- Stows one unscrewed control stick in the front edge of a hand controller, lying lengthwise, so that it can't rattle or drop out in a bag, yet comes out with a fingernail.
- The stick is 20 mm long. From one end: M3 thread, 4 mm; collar 5.2 mm across, 0.8 mm; shank 3.2 mm; head 8 mm across over the last 7 mm or so.
- Opening in the controller's edge: 26.6 x 10.6 mm, corner radius 2.5, split along its length between two ABS shells 1.6 mm thick. The liner is glued to the lower one.
- Free depth behind the face: 12 mm.
- Two per controller, so 120,000 a year.

Holding without a catch means squeezing the stick, so the liner is soft: TPE, injection moulded. The part of the mouth over the head is 7.7 mm high, at the face as at the head's middle 1.6 mm below it, against 8 mm; this 0.3 mm of squeeze keeps the stick in.

Elsewhere the stick should lie loose. The mouth narrows to 5 mm over the shank, with a notch 6 mm high that takes half of the collar; the other 0.4 mm of the collar presses 0.1 mm into the soft wall on each side. It is 22 mm long in all, which leaves 2 mm beyond the thread.

The mouth is only 5.6 mm deep, so that the stick comes out with a fingernail. At 8.6 mm it would take the whole head below the face, but the underside of the thread would lie 6.1 mm down a gap of 2 x 5 mm, and a nail reaches some 2 mm. At 5.6 mm the head stands 2.4 mm proud. The thread lies just under the face, and a nail that pushes it down tips the head's end up by another 1 mm, for finger and thumb to take. Even then the middle of the head lies at least 0.5 mm below the face, so the mouth still squeezes it if something in a bag presses on the thread.

A frame of 26.5 x 10.5 mm, 1.8 mm thick, fills the opening but for 0.1 mm, so the two shells close round it without gripping it. It has no lip either: only the glue to the lower shell holds it when a stick is pushed in or pulled out, so the TPE must be a grade that can be glued to ABS. Behind it the cup has walls and a floor of about 1.2 mm, but walls of 2.5 mm beside the shank, which set the cooling time; it ends 6.8 mm in. Inside and outside are lightly drafted, and the mouth keeps its outline all the way down, so the core pulls straight out.

The part in build123d (millimetres):

```python
"""Stick pocket. A soft liner that a stick is stowed in; z looks out of the controller."""

import math
from build123d import *

DRAFT = 1.0
POCKET = (26.5, 10.5, 22, 7.7)
POCKET_NECK = (11, 5)
POCKET_DEEP = 5.6  # the thread lies just under the face, where a nail can push it down to tip the head out


def tan(angle):
    return math.tan(math.radians(angle))


def box(x0, x1, y0, y1, r=0.0):
    """Corners of a rectangle, rounded by r."""
    return [(x0, y0, r), (x1, y0, r), (x1, y1, r), (x0, y1, r)]


def pad(width, length, r=0.0, x=0.0, y=0.0):
    return box(x - width / 2, x + width / 2, y - length / 2, y + length / 2, r)


def outline(corners, z=0.0, inset=0.0):
    """A closed wire through corners (x, y, radius), moved inward by inset."""
    spots = [Vector(c[0], c[1], z) for c in corners]
    turn = math.copysign(1, sum(a.cross(b).Z for a, b in zip(spots, spots[1:] + spots[:1])))
    runs = []
    for k, (spot, corner) in enumerate(zip(spots, corners)):
        come, go = (spot - spots[k - 1]).normalized(), (spots[(k + 1) % len(spots)] - spot).normalized()
        left = Vector(0, 0, turn).cross(come + go) / (1 + come.dot(go))
        spot, bend = spot + left * inset, math.copysign(1, come.cross(go).Z * turn)
        radius = max(corner[2] - bend * inset, 0.1) if len(corner) > 2 and corner[2] else 0
        reach = radius * math.sqrt(max(left.length**2 - 1, 0))
        runs.append((spot - come * reach, spot + left.normalized() * bend * radius * (left.length - 1), spot + go * reach))
    edges = []
    for (a, m, b), (c, _, _) in zip(runs, runs[1:] + runs[:1]):
        edges += [Edge.make_three_point_arc(a, m, b)] if (b - a).length > 1e-6 else []
        edges += [Edge.make_line(b, c)] if (c - b).length > 1e-6 else []
    return Wire(edges)


def stepped(corners, levels, at=Plane.XY, ruled=True):
    """A solid through one outline at levels (z, inset)."""
    return at.location * Solid.make_loft([outline(corners, z, inset) for z, inset in levels], ruled)


def prism(corners, z0, z1, draft=0.0, at=Plane.XY, inset=0.0):
    """An outline drawn from z0 to z1; it narrows on the way by the draft angle."""
    if not draft:
        return at.location * Solid.extrude(Face(outline(corners, z0, inset)), (0, 0, z1 - z0))
    return stepped(corners, [(z0, inset), (z1, inset + abs(z1 - z0) * tan(draft))], at)


def cut(*shapes):
    add(shapes, mode=Mode.SUBTRACT, clean=False)


def join(*shapes):
    add(shapes, clean=False)


def pocket_mouth():
    """It grips the head, takes half of the collar in a notch, and leaves 2 mm free beyond the thread."""
    (_, _, wide, high), (neck, low) = POCKET, POCKET_NECK
    x = wide / 2 - neck
    half = [(wide / 2, low / 2, 0.6), (x + 4.6, low / 2), (x + 4.6, low / 2 + 0.5), (x + 2.4, low / 2 + 0.5), (x + 2.4, low / 2), (x + 0.8, low / 2), (x - 1, high / 2), (-wide / 2, high / 2, 0.8)]
    return half + [(c[0], -c[1], *c[2:]) for c in reversed(half)]


w, h, mouth_w, mouth_h = POCKET
with BuildPart() as liner:
    join(prism(pad(w, h, 2.5), -1.8, 0), prism(pad(mouth_w + 2.4, mouth_h + 2.4, 2), -1.8, -POCKET_DEEP - 1.2, DRAFT))
    cut(prism(pocket_mouth(), 0.1, -POCKET_DEEP, 0.5))

result = liner.part
```
